- Carries the ball guide of a moving arm above a flat steel chassis, and sets the distance between two end plates that hold the arm's lead screw.
- Datum: middle of the bar, on the chassis's top.
- Guide rail on top: 12 mm wide, 200 mm long. M3x20 screws at x ±37.5 and ±87.5 pass through rail and bar into the chassis.
- End plates: each held by two M3 screws, 14 mm apart and 6.35 mm above the chassis, which enter the bar by 7 mm.
- The arm reaches from x -46 to +28 and must travel from -62 to +80 mm; the end plates' inner faces are its stops.
- The arm's underside runs 13 mm above the rail's seat, and must clear a kerb 23 mm above the chassis by at least 2 mm.
- Thrust up to 47 N when the arm stalls. Dry, indoors. 1,000 a year.

The stops fix the length: the arm is 74 mm long and travels 142 mm, so the bar is 216 mm. Its height lifts the arm over the kerb. With 12.7 mm the arm's underside runs at 25.7 mm and clears by 2.7 mm.

That height suits a stock flat of 25.4 x 12.7 mm in 6061-T6, sawn to length, so only the ends and holes need work. The ends aim the lead screw through their plates. They are therefore milled square in one set-up, which keeps them parallel.

Four plain 3.4 mm holes let the guide's screws clamp rail and bar to the chassis together. Each end has two M3 threads at half height, 7 mm either side of the middle. They are tapped 9 mm deep for screws that enter 7 mm, and drilled to 12 mm to leave room for the tap's lead. In the 25.4 mm width, more than 4 mm of metal remains beside each thread.

CAD program (OpenSCAD, mm):

```openscad
// Rail bar. The origin is at half its height, 6.35 above the chassis's top.

$fn = 96;

M3_CLEAR = 3.4;
TRAVEL = [-62, 80];
BAR_W = 25.4;
BAR_H = 12.7;
RAIL_XS = [-87.5, -37.5, 37.5, 87.5];
BAR_END_YS = [-7, 7];
BAR_TAPPED = 9;
BAR_DRILLED = 12;
ARM_X = [-46, 28];
BAR_L = 2 * (ARM_X[1] + TRAVEL[1]);
eps = 0.01;

module end_hole() {
    for (hole = [[3, BAR_TAPPED], [2.5, BAR_DRILLED]])
        translate([0, 0, -eps])
            cylinder(d = hole[0], h = hole[1] + eps);
}

difference() {
    cube([BAR_L, BAR_W, BAR_H], center = true);

    for (x = RAIL_XS)
        translate([x, 0, 0])
            cylinder(d = M3_CLEAR, h = BAR_H + 2 * eps, center = true);

    for (side = [-1, 1], y = BAR_END_YS)
        translate([side * BAR_L / 2, y, 0])
            rotate([0, -side * 90, 0])
                end_hole();
}
```
